The rear wall of a machine's electrical console has an opening for service work. Design its lid.

- The opening is 264 wide and 108 high, with corners of radius 8.
- Four M4 threads are pressed into the 1.5 mm steel wall, 142 mm to each side of the opening's middle and 64 mm above and below it.
- A hose duct crosses the wall 78 mm above the middle.
- Cooling air for two power supplies and three motor drivers comes in here and leaves by louvres higher up in another wall.
- Mains voltage lies behind, so fingers must stay out. The wall is earthed.
- The lid comes off only for service, with a hand tool. It should match the painted console.

Yearly need: 300.

A flat laser-cut sheet of 1.5 mm DC01 is enough, powder coated like the console. It carries no load and needs no bends, because four screws hold it flat on the wall.

The lid measures 300 x 144 mm and laps the opening by 18 mm all round. That puts the screws 8 mm from its edges, and leaves 6 mm between its upper edge and the hose duct.

The air comes in through twelve slots of 70 x 4 mm, in three columns and four rows. They add up to about 3,300 mm². At 4 mm wide they keep fingers out, and the laser cuts them in the same pass as the outline. The whole field is 250 mm wide, so every slot opens into the console and none is blocked by the wall behind the lap.

The screw holes are 4.5 mm and the corners have a radius of 6 mm.

Coated all over, the lid would be insulated from the earthed wall, and a loose mains wire could make it live. So before coating, a ring 10 mm across is masked round one screw hole on both faces. On the outer one the head of a zinc-plated M4 button-head screw bears on bare steel and earths the lid. The head is 7.6 mm across and can sit 0.25 mm off the hole's middle, so it needs 8.1 mm, and a ring of 8 mm could leave it standing on the powder's edge. About 1.2 mm of steel stays bare round the head, and gets a dab of clear lacquer once the screw is tight.

The wall's designer is asked to have all four M4 threads plugged while the wall is coated. The lid also fits upside down and inside out, and with four clean threads and a ring on both faces it is earthed every way.

The model, in CadQuery:

```python
"""Service cover. x counts from the console's outer side and z from its lower edge, so the opening's middle is at (180, 94).

The lid's outer face is at y = 0, and the wall lies toward -y.
Before coating, both faces are masked 10 across round the screw hole at (38, 30), where the screw's head earths the lid whichever face is outside.
"""

import cadquery as cq

CLEAR = {3: 3.4, 4: 4.5, 5: 5.5, 6: 6.6, 8: 9}
SKIN = 1.5
SERVICE_AT = (180, 94)
SERVICE_W = 300
SERVICE_H = 144
SERVICE_SCREWS = [(SERVICE_AT[0] + a * (SERVICE_W / 2 - 8), SERVICE_AT[1] + b * (SERVICE_H / 2 - 8)) for a in (-1, 1) for b in (-1, 1)]

cover = (
    cq.Workplane("XZ")
    .center(*SERVICE_AT)
    .rect(SERVICE_W, SERVICE_H)
    .extrude(SKIN)
    .edges("|Y")
    .fillet(6)
)

slots = (
    cq.Workplane("XZ")
    .center(*SERVICE_AT)
    .rarray(90, 14, 3, 4)
    .slot2D(70, 4)  # air comes in here and leaves by the louvres
    .extrude(SKIN)
)
screws = cq.Workplane("XZ").pushPoints(SERVICE_SCREWS).circle(CLEAR[4] / 2).extrude(SKIN)

result = cover.cut(slots).cut(screws)
```
